Two identical plates, one above and one below a pair of micro servos, hold the servos in a drawing robot and guide its pen. We need 20,000 a year. In the plate's plane, x is across from the middle and y is back from the axle.

- Servo cases fill y = ±6.25 and slide in from the front. Their ears, 2 thick at x = 19.7 to 21.7, pass through the plate. Leads leave at x = ±8.2.
- Slack leads and plugs pass behind y = 14, within x = ±13.
- Pen: up to 8 mm, at y = 5.7.
- Side plates, 3 thick, have inside faces at x = ±27 and slots 6.2 long and 3.2 wide, centred on y = 19.5.
- Uprights, 3 thick, are centred on x = ±21 and slotted from the front as far as y = 18.
- In the upper plate, M2 x 12 screws at y = 12 have their heads at x = ±30; 4 mm nuts bear at x = ±23.1.

A stalled servo twists with 0.119 N m about the axle.

A stalled servo presses on the plate near the edges of its 12.5 mm case: 0.119 / 0.0125 = 9.5 N, little for 3 mm acrylic. The plate is laser-cut, which puts the pen hole and both servo slots in one set-up.

Slots 2.2 wide, open to the front with a lead-in, let the ears slide home. A 3 mm notch beside each clears the lead. The pen hole is 8.2, for 0.2 of play on the largest pen.

At the rear, slots run in from y = 23.5 to 18 and cross-lap with the uprights. Between them, a gap 27 wide lets leads and plugs through. Tabs of 2.8 sit just below the side plates' outer faces. T-slots at y = 12 hold the nuts, so the upper plate also ties the two sides together; in the lower one they stay empty. Nothing on it is handed, so one profile serves above and below.

The model, in CadQuery:

```python
"""Pen plate."""

import math
import cadquery as cq

SHEET = 3  # chassis and wheels: extruded acrylic to ISO 7823-2, 2.85 to 3.15, which every slot takes
PLAY = 0.2  # in tab and slot joints
RELIEF = 0.5  # radius in the corners of slots
LEAD_IN = 0.5  # chamfer on tabs and slot mouths
M2_CLEAR = 2.2
WHEEL_D = 56
AXLE_Z = 26.7  # above the soles of the robot's front feet; the wheels reach 1.3 lower, so that they always carry
INNER_X = 27  # inside face of the side plates
OUTER_X = INNER_X + SHEET
LEAN = 14  # of the nose, the boards, the servos and the pen
NOSE = 32.7  # from the axle, square to the nose
TOE_R = 5
NUT_X = 23.1  # the face of a T-slot that its nut bears on
NUT_ROOM = 2.2  # along the screw
UPRIGHT_X = 19.5  # inside face
PEN_D = 8.2  # for pencils and felt pens up to 8
PEN_PLATE_REAR = 23.5
LAP_Y = 18  # where the slots of pen plate and upright end on each other
PEN_TAB_Y, PEN_TAB = 19.5, 6
TIE_Y = 12  # the screw through each side plate into the upper pen plate
LEAD_NOTCH = 3
LEAD_WAY_W, LEAD_WAY_Y = 27, 14  # cut out of the rear edge, for the leads and their plugs
SERVO_W = 12.5
SERVO_H = 22
SERVO_UP = 6.5  # lid above the ears' underside
EAR_T = 2
OUTLET_Z = SERVO_UP - SERVO_H + 4
SERVO_X = (PEN_D + PLAY) / 2 + SERVO_H - SERVO_UP  # the pen passes between the two servos
SERVO_BACK = (SERVO_W + PLAY) / 2  # behind the axle, where the uprights stop the cases
SIDE_SCREW_L = 12
NUT_AF = 4


def tan(degrees):
    return math.tan(math.radians(degrees))


def cos(degrees):
    return math.cos(math.radians(degrees))


def sin(degrees):
    return math.sin(math.radians(degrees))


def nose(z, inset=0, lean=LEAN):
    """The point at height z on the nose, the front edge of the robot's side plates."""
    return (z - AXLE_Z) * tan(lean) - (NOSE - inset) / cos(lean), z


def lap_slot(depth):
    """Half of a cross lap: open at y = 0 with a lead-in, and so deep toward -y, with relieved corners."""
    half = (SHEET + PLAY) / 2
    return (
        cq.Workplane("XY")
        .moveTo(-half - LEAD_IN, 0)
        .lineTo(-half, -LEAD_IN)
        .lineTo(-half, -depth)
        .threePointArc((RELIEF - half, -depth - RELIEF), (2 * RELIEF - half, -depth))
        .lineTo(half - 2 * RELIEF, -depth)
        .threePointArc((half - RELIEF, -depth - RELIEF), (half, -depth))
        .lineTo(half, -LEAD_IN)
        .lineTo(half + LEAD_IN, 0)
        .close()
        .extrude(SHEET)
    )


def t_slots(head_x):
    """The two T-slots across a plate, for M2 screws whose heads bear head_x from the middle, and for their nuts."""
    return (
        cq.Workplane("XY")
        .rarray(2 * NUT_X - NUT_ROOM, 1, 2, 1)
        .rect(NUT_ROOM, NUT_AF + PLAY / 2)
        .extrude(SHEET)
        .union(
            cq.Workplane("XY")
            .rarray(2 * head_x - SIDE_SCREW_L, 1, 2, 1)
            .slot2D(SIDE_SCREW_L + M2_CLEAR, M2_CLEAR)
            .extrude(SHEET)
        )
    )


TOE = (-nose(0)[0] - TOE_R / tan(45 - LEAN / 2), AXLE_Z - TOE_R)  # centre of the rounded toe that the robot's front rests on: ahead of the axle, and below it
PITCH = math.degrees(math.asin((WHEEL_D / 2 - TOE_R) / math.hypot(*TOE)) - math.atan2(TOE[1], TOE[0]))
PEN_Y = WHEEL_D / 2 * sin(LEAN - PITCH)  # so far behind the axle, the leaning pen meets the paper midway between the wheels

front, half = -SERVO_W / 2, (EAR_T + PLAY) / 2

tabs = (
    cq.Workplane("XY", origin=(0, PEN_TAB_Y, 0))
    .box(2 * (INNER_X + SHEET - PLAY), PEN_TAB, SHEET, centered=(True, True, False))
    .edges("|Z")
    .chamfer(LEAD_IN)
)
plate = (
    cq.Workplane("XY", origin=(0, front, 0))
    .box(2 * INNER_X, PEN_PLATE_REAR - front, SHEET, centered=(True, False, False))
    .edges("|Z")
    .fillet(RELIEF)
    .union(tabs)
)

# open to the front, for the servos' ears and leads
ear_slot = (
    cq.Workplane("XY")
    .polyline([
        (half + LEAD_IN, front), (half, front + LEAD_IN), (half, SERVO_BACK + RELIEF),
        (-half, SERVO_BACK + RELIEF), (-half, front + LEAD_IN), (-half - LEAD_IN, front),
    ])
    .close()
    .extrude(SHEET)
    .edges("|Z and >Y")
    .fillet(RELIEF)
)
for side in (-1, 1):
    plate = plate.cut(ear_slot.translate((side * (SERVO_X + EAR_T / 2), 0, 0)))
lead_notches = (
    cq.Workplane("XY", origin=(0, front, 0))
    .rarray(2 * (SERVO_X + OUTLET_Z), 1, 2, 1)
    .slot2D(2 * (LEAD_NOTCH / 2 - front) + LEAD_NOTCH, LEAD_NOTCH, 90)
    .extrude(SHEET)
)
plate = plate.cut(lead_notches)

lead_way = (
    cq.Workplane("XY", origin=(0, LEAD_WAY_Y, 0))
    .box(LEAD_WAY_W, PEN_PLATE_REAR, SHEET, centered=(True, False, False))
    .edges("|Z")
    .fillet(SHEET)
)
plate = plate.cut(lead_way)

# for the uprights, and for the screws and nuts that tie the sides
for side in (-1, 1):
    plate = plate.cut(
        lap_slot(PEN_PLATE_REAR - LAP_Y).translate((side * (UPRIGHT_X + SHEET / 2), PEN_PLATE_REAR, 0))
    )
plate = plate.cut(t_slots(OUTER_X).translate((0, TIE_Y, 0)))

result = plate.faces(">Z").workplane(origin=(0, PEN_Y, SHEET)).hole(PEN_D)
```
